The front housing of a driverless carrier is a shallow box of 1.9 mm painted steel sheet. People lean on it, so its large front skin must be propped from inside against the wall that closes the box at the back.

- From the skin's inner face to the wall's face: 60.1 mm.
- The wall has a 7.5 mm hole on the prop's axis. An M6 screw comes through it from behind and reaches 11 mm past the wall's face. It should also hold the housing.
- Nothing may show on the skin's outside.
- Push on the skin: 500 N, taken by one prop.
- Required: 50 a year.

A piece of round S235 bar, sawn to 60.06 mm, fills the gap. It is welded to the inside of the skin before painting, so no screw head shows in front.

The free end has an M6 thread, 13 mm deep, for the 11 mm of screw that come through the wall. The same piece therefore props the skin and ties the housing to the wall.

The push alone would need very little steel: 500 N on the 15.9 mm bar's 198 mm² is 2.5 MPa. The diameter comes from its two ends. It leaves almost 5 mm of wall round the thread, a broad seat around the 7.5 mm hole, and a long enough weld on sheet that is only 1.9 mm thick.

The model, in CadQuery:

```python
"""Housing stay. Takes a push on the front housing to the end wall"""

import cadquery as cq

T_COVER = 1.9
T_BAND = 3.04
PITCH = {3: 0.5, 4: 0.7, 5: 0.8, 6: 1, 8: 1.25, 10: 1.5, 16: 2}
LENGTH = 1700
FRONT_DEPTH, REAR_DEPTH = 65, 25
POST_D = 15.875


def tap(d, depth):
    """Blind threads, drilled three pitches deeper."""
    drill_d = d - PITCH[d]
    drill_depth = depth + 3 * PITCH[d]
    return (
        cq.Workplane("XZ")
        .polyline(
            [
                (0, 0),
                (d / 2, 0),
                (d / 2, -depth),
                (drill_d / 2, -depth),
                (drill_d / 2, -drill_depth),
                (0, -drill_depth - 0.3 * drill_d),
            ]
        )
        .close()
        .revolve(360, (0, 0, 0), (0, 1, 0))
    )


WALL_Y = (FRONT_DEPTH - T_BAND, LENGTH - REAR_DEPTH + T_BAND)
STAY_L = WALL_Y[0] - T_COVER

stay = (
    cq.Workplane("XY")
    .circle(POST_D / 2)
    .extrude(STAY_L)
    .cut(tap(6, 13).translate((0, 0, STAY_L)))
)

result = stay
```
